We need a removable cover for the service opening at the back of a band saw's base. Behind it are the hydraulic pump, its 0.55 kW motor and the valves. When the pump works against its relief valve, 5.9 L/min at 40 bar turn into about 0.4 kW of heat, which has to get out.

Positions are from the opening's centre. The opening is 546 mm wide and 246 high in a flat 4 mm wall, with M6 nuts behind the wall at ±285 across and ±110 up and down. Two things on the wall must stay uncovered: 12 mm drain holes centred ±305 across and 130 down, and an oil gauge whose top is 148 down.

Coolant may splash or run down the wall from the tray above. One person takes the cover off for service. Build rate: 300 a year.

Air has to pass and running coolant should not, so the panel has louvres that open downward. They are punched from the sheet itself, which leaves no separate grille to fit.

The panel is 1.5 mm DC01, 590 x 290 mm, and painted. It laps the wall by 22 mm all round. That size stays 4 mm clear of the drain holes and 3 mm above the gauge. At 0.59 x 0.29 m it weighs about 2 kg, easy to hold in one hand while the four screws go in. Their holes are 6.6 mm.

Ten louvres, each 128 x 18 mm and 7 mm deep, stand in two columns of five, all within the wall's opening. Each has a mouth about 119 x 5.5 mm, so together they open some 65 cm². Water running down the panel meets their closed, sloping tops first.

The model, in build123d:

```python
"""Rear panel."""

import math
from build123d import *

PANEL_T = 1.5
LOUVRE_L, LOUVRE_W, LOUVRE_H, LOUVRE_PITCH, LOUVRE_APART = 128, 18, 7, 27, 202
LOUVRES = [(side * LOUVRE_APART / 2, k * LOUVRE_PITCH) for side in (-1, 1) for k in range(-2, 3)]
REAR_X, REAR_Z, REAR_W, REAR_H = -15, 322, 590, 290  # service panel
X, Y, Z = Vector(1, 0, 0), Vector(0, 1, 0), Vector(0, 0, 1)
CUT = Mode.SUBTRACT


def across(axis, at):
    return {"x": Plane.YZ.offset(at), "y": Plane.XZ.offset(-at), "z": Plane.XY.offset(at)}[axis]


def raise_sketch(sketch, axis, start, end, mode, draft=0):
    extrude(sketch.sketch, amount=end - start, dir={"x": X, "y": Y, "z": Z}[axis], taper=draft, mode=mode)


def round_corners(outline, corners):
    for r in sorted({c[2] for c in corners if len(c) > 2 and c[2]}):
        vertices = outline.vertices()
        fillet([min(vertices, key=lambda v: math.dist((v.X, v.Y), c[:2])) for c in corners if c[2:] == (r,)], r)


def prism(axis, corners, start, end, mode=Mode.ADD, draft=0):
    """An outline of corners (u, v) or (u, v, radius), extruded; with a draft it narrows toward the end."""
    with BuildSketch(across(axis, start)) as outline:
        Polygon(*[c[:2] for c in corners], align=None)
        round_corners(outline, corners)
    raise_sketch(outline, axis, start, end, mode, draft)


def rounds(axis, places, d, start, end, mode=Mode.ADD, draft=0):
    with BuildSketch(across(axis, start)) as circles:
        with Locations(*places):
            Circle(d / 2)
    raise_sketch(circles, axis, start, end, mode, draft)


def holes(axis, places, d, start, end):
    rounds(axis, places, d, start, end, CUT)


def frame_of(us, vs, r=0):
    return [(us[0], vs[0], r), (us[1], vs[0], r), (us[1], vs[1], r), (us[0], vs[1], r)]


def about(middle, size):
    return middle - size / 2, middle + size / 2


REAR_SCREWS = [(x, z) for x in about(REAR_X, REAR_W - 20) for z in about(REAR_Z, REAR_H - 70)]
REAR_PANEL = REAR_W, REAR_H, [(x - REAR_X, z - REAR_Z) for x, z in REAR_SCREWS]


def louvred_panel(width, height, screws):
    """A flat panel on z = 0 with two columns of louvres that open downward."""
    with BuildPart() as hood:
        prism("x", [(-LOUVRE_W / 2, 0), (LOUVRE_W / 2, 0), (-LOUVRE_W / 2, LOUVRE_H)], -LOUVRE_L / 2, LOUVRE_L / 2)
        prism("y", [(-LOUVRE_L / 2, 0), (LOUVRE_L / 2, 0), (LOUVRE_L / 2 - LOUVRE_H, LOUVRE_H), (LOUVRE_H - LOUVRE_L / 2, LOUVRE_H)], -LOUVRE_W, LOUVRE_W, Mode.INTERSECT)
    with BuildPart() as panel:
        prism("z", frame_of(about(0, width), about(0, height)), 0, PANEL_T)
        for z, mode in ((PANEL_T, Mode.ADD), (0, CUT)):
            with Locations((0, 0, z)), Locations(*LOUVRES):
                add(hood.part, mode=mode)
        holes("z", screws, 6.6, 0, PANEL_T)
    return panel.part


result = louvred_panel(*REAR_PANEL)
```
